This hub joins an axle to the rubber tread of a tug's drive wheel. Distances along the axle are from the tread's mid-plane; "in" is towards the vehicle.

- Tread: 25 mm thick, 160 mm outside diameter, 48 mm wide, moulded onto the hub. It must not creep sideways.
- Axle: 25 mm diameter, ending 20 mm out. Its 8 × 7 × 25 mm key stands 3 mm proud, from 7.5 mm in to 17.5 mm out.
- A 32 mm spacer on the axle ends 9 mm in, and the hub seats against it.
- The fixed bearing housing, 64 mm in diameter, reaches to 11.5 mm in.
- A 36 mm washer, 4 mm thick, and an M8 screw in the axle's end clamp the hub.
- Load 460 N on a bump; torque 15 N m, 30 N m at peak.
- 300 a year.

The bearing housing reaches inside the wheel, so the hub has to make room for it. A recess of 76 mm diameter, 16 mm deep, leaves 6 mm round the housing and 2.5 mm at its end. The recess floor is also the seat for the spacer.

The hub is 110 mm in diameter and 50 mm wide, turned from S235. The bore is 30 mm long and takes the whole key, in a broached keyway 3.3 mm deep. At peak the key carries 30 / 0.0125 = 2,400 N on 17 × 3 mm of straight flank, or 47 MPa.

At the outer end, a 44 mm seat 4 mm deep sinks the washer flush. The axle stops 1 mm short of that seat, so the screw clamps the hub and not the axle. A 12 mm deep dish takes weight out of the outer face. Two grooves in the rim, 3 mm wide and 2 mm deep, lock the tread sideways.

They don't keep the tread from turning on the hub, where the peak torque pulls with 30 / 0.055 = 545 N, and on an otherwise smooth rim only the bond would resist that. So the rim has a straight knurl from 4 mm to 21 mm out: 216 flutes at 1.6 mm pitch, each 1.2 mm wide and 0.6 mm deep. The rubber in them takes the pull with 545 / (216 × 1.2 × 17) = 0.12 MPa of shear. The rim also stays free of plating and is primed, so that the tread bonds to it.

The model, in CadQuery:

```python
"""Wheel hub. z = 0 is its inner face, 25 mm in from the tread's mid-plane, and z points out."""

import math
import cadquery as cq

WHEEL_W = 50
HUB_D = 110
DISH = (56, 94, 12)
HUB_RECESS, HUB_SEAT = (76, 16), (44, 4)  # diameter, depth
BEARING_ID = 25
WHEEL_KEY = (8, 7, 25, 4, 140)
KEYWAY_DEEP = 3.3
RIM_GROOVES = (8, 18)
RIM_GROOVE = (3, 2)
RIM_KNURL = (29, 46)  # from, to; the whole rim stays free of plating and is primed for the tread
KNURL_FLUTES, KNURL_DEEP = 216, 0.6  # 1.6 mm pitch


def chamfered(profile):
    """A turned profile of (diameter, z) or (diameter, z, chamfer), with each chamfer as two points."""
    points = []
    for before, (d, z, *size), after in zip([profile[-1], *profile], profile, [*profile[1:], profile[0]]):
        for near in (before, after) if size else ():
            share = size[0] / math.hypot((near[0] - d) / 2, near[1] - z)
            points.append((d + (near[0] - d) * share, z + (near[1] - z) * share))
        points += [] if size else [(d, z)]
    return points


def half_section(profile):
    return cq.Workplane("XZ").polyline([(d / 2, z) for d, z in chamfered(profile)]).close()


HUB = [(HUB_RECESS[0], 0, 1), (HUB_D, 0), (HUB_D, WHEEL_W), (HUB_SEAT[0], WHEEL_W, 0.5), (HUB_SEAT[0], WHEEL_W - HUB_SEAT[1]), (BEARING_ID, WHEEL_W - HUB_SEAT[1], 0.5), (BEARING_ID, HUB_RECESS[1], 0.5), HUB_RECESS]


def ring(bore, outside, high, z):
    return cq.Workplane("XY", origin=(0, 0, z)).circle(outside / 2).circle(bore / 2).extrude(high)


hub = half_section(HUB).revolve(360, (0, 0, 0), (0, 1, 0))
hub = hub.cut(ring(DISH[0], DISH[1], DISH[2], WHEEL_W - DISH[2]))
hub = hub.cut(
    cq.Workplane("XY").box(BEARING_ID / 2 + KEYWAY_DEEP, WHEEL_KEY[0], WHEEL_W, centered=(False, True, False))
)

width, deep = RIM_GROOVE
for z in RIM_GROOVES:
    hub = hub.cut(ring(HUB_D - 2 * deep, HUB_D, width, z))

flutes = (
    cq.Workplane("XY", origin=(0, 0, RIM_KNURL[0]))
    .polarArray(HUB_D / 2, 0, 360, KNURL_FLUTES)
    .polygon(4, 2 * KNURL_DEEP)  # a square on its corner cuts a 90 degree flute
    .extrude(RIM_KNURL[1] - RIM_KNURL[0])
)
result = hub.cut(flutes)
```
